Two of these arms straddle the tension wheel of a rubber track and carry its axle thrust back to a spring-loaded crosshead.

Measured from the wheel's axis, with the spring behind it:

- The crosshead is a steel plate whose faces are 192 and 217.4 mm behind the axis. Its side edge, 70 mm tall and centred on the axis height, is welded to the arm's inner face.
- The fixed axle, 31.75 mm in diameter, butts against the inner face. An M16 screw clamps it through the arm, with a bronze slider on the outside.
- Between the axle's end and the frame's side plate there are 17 mm for the arm and its running gap.
- Thrust: up to 8.2 kN on each arm, towards the crosshead.
- The fork slides along this line in grit and seawater.

Sixteen are needed a year.

The thrust runs straight down the arm, so a flat bar shape is enough. I laser-cut it from 9.53 mm S355. With 17 mm of room, that leaves about 7.5 mm between the arm and the frame.

The height is 80 mm: 5 mm more than the crosshead's edge above and below, which gives the weld a ledge. At the axle screw's 17.5 mm hole, compression is 8,200 / (62.5 x 9.53) = 14 MPa, so strength doesn't govern.

The back end is flush with the crosshead's rear face at 217.4 mm. In front the arm stops 24 mm past the axis, because the thrust points the other way and that end carries little. Its two corners are rounded to 12 mm.

The model, in build123d:

```python
"""Fork arm."""

from build123d import *

PLATE_10 = 9.53
PLATE_25 = 25.4
CLEAR = {3: 3.4, 4: 4.5, 6: 6.6, 8: 9, 10: 11, 12: 13.5, 16: 17.5}  # ISO 273, medium
FORK_REACH = 192
FORK_NOSE = 24
FORK_H = 80


def mid(thickness):
    """The sketch plane of a plate that lies evenly about z = 0."""
    return Plane.XY.offset(-thickness / 2)


def outline(*points):
    """Adds to the open sketch a polygon whose corners (x, y, radius) are rounded."""
    with BuildSketch() as shape:
        with BuildLine():
            Polyline(*[p[:2] for p in points], close=True)
        make_face()
        for x, y, radius in (p for p in points if len(p) == 3):
            fillet(shape.vertices().sort_by_distance((x, y, 0))[0], radius)
    add(shape.sketch)


back = -FORK_REACH - PLATE_25
with BuildPart() as arm:  # about the tension wheel's axis
    with BuildSketch(mid(PLATE_10)):
        outline((back, -FORK_H / 2), (FORK_NOSE, -FORK_H / 2, 12), (FORK_NOSE, FORK_H / 2, 12), (back, FORK_H / 2))
        Circle(CLEAR[16] / 2, mode=Mode.SUBTRACT)
    extrude(amount=PLATE_10)

result = arm.part
```
